A cargo drone's electronics sit in an open-topped body, and this lid keeps rain off them while satellite and radio signals pass. Measured from the centre of the body's rim, with y aft, the rim is an outline of 20 straight sides (WALLS in the program), 286 mm wide and 312 long, has M3 threads on bosses level with it at (±35, ±130) and (±108, ±31), and carries a foam strip 2.3 mm thick that seals when squeezed by a third; under the lid stand a 40 mm receiver with its top at 27 mm, centred at y −84, a 54 mm square flight controller at 24 mm in the middle, with plugs on top, and a radio 34 × 46 mm with its top at 28 mm, centred at y 88. A camera housing 90 mm wide stands against the body's front, its back at y −156 and its top 11 mm above the rim. The lid is knocked in transport and removed for service, and 1,000 are made a year.

Metal would blind the satellite receiver, so the lid is plastic: PC-ABS, which takes knocks, moulded with a 2.2 mm wall. Only the skirt's four narrow sides next to its front and back are thicker, 4.3 mm, and are likely to show sink marks.

The seal must not depend on how hard someone turns a screw. Eight posts therefore reach 1.5 mm below the skirt's edge and stand on the body's screw bosses, level with the rim. They stop the lid with the 2.3 mm foam at 1.5 mm, a squeeze of 35%. The screws sit in deep wells with their heads only 3 mm above the rim, so short M3 screws serve and the posts are loaded only at their feet. The wells are open to the rain and lie inside the foam, so each screw needs an O-ring under its head; a plain one would let water through its 3.4 mm hole to the electronics.

The crown rises to 50 mm above the rim in the middle and slopes down fore and aft, which leaves room for the controller's plugs and covers receiver and radio. A curved crown is also stiffer than a flat lid. The skirt has 1° of draft. Two points of it reach 19 mm below the rim at the front. Flush with the rim, the skirt's front edge would lie in the plane of the camera housing's back, with no gap, and ordinary moulding tolerances would make the two collide. That edge therefore stands 0.5 mm in from the rim, and so does the back edge, as the two ends are drawn alike; the front ends of the two points clear the housing by at least 0.7 mm. Both edges still land on the foam.

The part in CadQuery (millimetres):

```python
"""Canopy. Heights count from a plane 23 mm below the body's rim."""

import cadquery as cq
from math import cos, hypot, radians, sin, tan

DRAFT = 1  # mouldings
CORE_DRAFT = 0.6  # their ribs and bores
WALLS = [(0, 143), (45, 120), (10, 127), (60, 143), (40, 127), (90, 156)]  # a quarter of the rim: the way each side faces in degrees, its distance from the centre
BODY_R, NOSE_Y = WALLS[0][1], -WALLS[-1][1]
RIM_Z = 23
QUARTERS = [(1, 1), (1, -1), (-1, 1), (-1, -1)]
CANOPY_SCREWS = [(sx * x, sy * y) for x, y in [(35, 130), (108, 31)] for sx, sy in QUARTERS]
SEAM = 1.5
CANOPY_WALL = 2.2
CANOPY_SEAT = RIM_Z + 3  # under the screw heads
CANOPY_EDGE_Z, CANOPY_BEVEL_Z = 35, 47
CANOPY_BEVELS = [12, 12, 12, 3, 3, 8]
CROWN_ALONG = [(-165, 0), (-130, 7), (-90, 16), (-40, 23), (10, 26), (60, 22), (110, 12), (165, 0)]  # y, rise over the shoulders
CROWN_ACROSS = [(0, 1), (18, 0.97), (40, 0.91), (62, 1.02), (71, 0.98), (80, 0.62), (88, 0.2), (97, 0.04), (108, 0), (160, 0)]  # x, share of that rise
CHEEK = [(-94.3, 25), (-93.3, 4), (-85, 4), (-68, 25)]  # along its wall, z; the front end clears the camera housing
Z = cq.Vector(0, 0, 1)


def slope(angle):
    return tan(radians(angle))


def both_sides(half):
    return half + [(-x, y) for x, y in reversed(half)]


def faceted(rows):
    """A solid with flat sides through polygons whose sides are parallel."""
    sides = [[a[k - 1], a[k], b[k], b[k - 1]] for a, b in zip(rows, rows[1:]) for k in range(len(a))]
    faces = [cq.Face.makeFromWires(cq.Wire.makePolygon(p, close=True)) for p in [rows[0], rows[-1], *sides]]
    return cq.Solid.makeSolid(cq.Shell.makeShell(faces))


def blend(rows, x):
    """The row at x, on smooth curves that pass through the rows and never overshoot them."""
    rates = [[(v - u) / (b[0] - a[0]) for u, v in zip(a, b)] for a, b in zip(rows, rows[1:])]
    slopes = [rates[0], *([2 * p * q / (p + q) if p * q > 0 else 0 for p, q in zip(a, b)] for a, b in zip(rates, rates[1:])), rates[-1]]
    k = max(i for i, row in enumerate(rows[:-1]) if row[0] <= x or i == 0)
    h = rows[k + 1][0] - rows[k][0]
    t = (x - rows[k][0]) / h
    return [(1 + 2 * t) * (1 - t) ** 2 * a + t * (1 - t) ** 2 * h * p + t * t * (3 - 2 * t) * b + t * t * (t - 1) * h * q
            for a, b, p, q in zip(rows[k], rows[k + 1], slopes[k], slopes[k + 1])][1:]


def plan(z, inset=0, more=(0,) * len(WALLS)):
    """The corners of the body at a height, with all walls moved in by inset and each by more."""
    lines = [(radians(a), d - inset - m) for (a, d), m in zip(WALLS, more)]
    quarter = [((d * sin(b) - e * sin(a)) / sin(b - a), (e * cos(a) - d * cos(b)) / sin(b - a)) for (a, d), (b, e) in zip(lines, lines[1:])]
    half = both_sides(quarter)
    return [cq.Vector(x, y, z) for x, y in half] + [cq.Vector(-x, -y, z) for x, y in half]


def canopy_height(x, y):
    return 47 - 9 * (x / BODY_R) ** 2 - 7 * (y / NOSE_Y) ** 2 + blend(CROWN_ACROSS, abs(x))[0] * blend(CROWN_ALONG, y)[0]


def canopy_body(wall=0, bottom=RIM_Z + SEAM):
    """The canopy's outer body, or the room inside a wall: a faceted skirt under a lofted crown."""
    def top(x, y):
        steep = hypot(canopy_height(x + 2, y) - canopy_height(x - 2, y), canopy_height(x, y + 2) - canopy_height(x, y - 2)) / 4
        return cq.Vector(x, y, canopy_height(x, y) - wall * hypot(1, steep))
    sections = []
    for y in range(-165, 166, 30):
        points = [top(x, y) for x in range(-152, 153, 8)]
        base = cq.Wire.makePolygon([points[-1], cq.Vector(152, y, -50), cq.Vector(-152, y, -50), points[0]])
        crown = cq.Edge.makeSpline(points, parameters=[float(i) for i in range(len(points))])
        sections.append(cq.Wire.assembleEdges([crown, *base.Edges()]))
    # Four sides stand out; the front two carry the cheeks, which lap over the body's wall. Front and back stand in, to clear the camera housing
    lap = [0, 0, 0, 0, 0 if wall else -2.1, 0.5]
    bevels = [a + b for a, b in zip(lap, CANOPY_BEVELS)]
    lean = lambda z: wall + (z - RIM_Z - SEAM) * slope(DRAFT)
    skirt = faceted([plan(bottom, lean(bottom), lap), plan(CANOPY_EDGE_Z - wall / 2, lean(CANOPY_EDGE_Z - wall / 2), lap), plan(CANOPY_BEVEL_Z - wall / 2, wall, bevels), plan(90, wall + 4, bevels)])
    return skirt.intersect(cq.Solid.makeLoft(sections)).Solids()[0]


def canopy_cheeks():
    """The two points of the skirt that reach down beside the nose."""
    angle, distance = WALLS[4]
    cheeks = []
    for s in (1, -1):
        out = cq.Vector(s * cos(radians(angle)), -sin(radians(angle)), 0)
        along = Z.cross(out) * s
        face = lambda gap, lean: [out * (distance + gap + lean * (RIM_Z + SEAM - z)) + along * u + Z * z for u, z in CHEEK]
        cheeks.append(faceted([face(0.3, slope(DRAFT)), face(2.1, slope(DRAFT))]))
    return cheeks


canopy = cq.Workplane(obj=canopy_body())
for cheek in canopy_cheeks():
    canopy = canopy.union(cq.Workplane(obj=cheek))
canopy = canopy.cut(cq.Workplane(obj=canopy_body(CANOPY_WALL, RIM_Z)))

boss_room = cq.Workplane(obj=canopy_body(CANOPY_WALL / 2, RIM_Z - 1))
for x, y in CANOPY_SCREWS:
    boss = cq.Workplane(obj=cq.Solid.makeCone(5, 5.7, 40, cq.Vector(x, y, RIM_Z)))
    canopy = canopy.union(boss.intersect(boss_room))
for x, y in CANOPY_SCREWS:
    head = cq.Solid.makeCone(3, 3 + 40 * slope(CORE_DRAFT), 40, cq.Vector(x, y, CANOPY_SEAT))
    shank = cq.Solid.makeCylinder(1.7, 4, cq.Vector(x, y, RIM_Z))
    canopy = canopy.cut(cq.Workplane(obj=head)).cut(cq.Workplane(obj=shank))

result = canopy
```
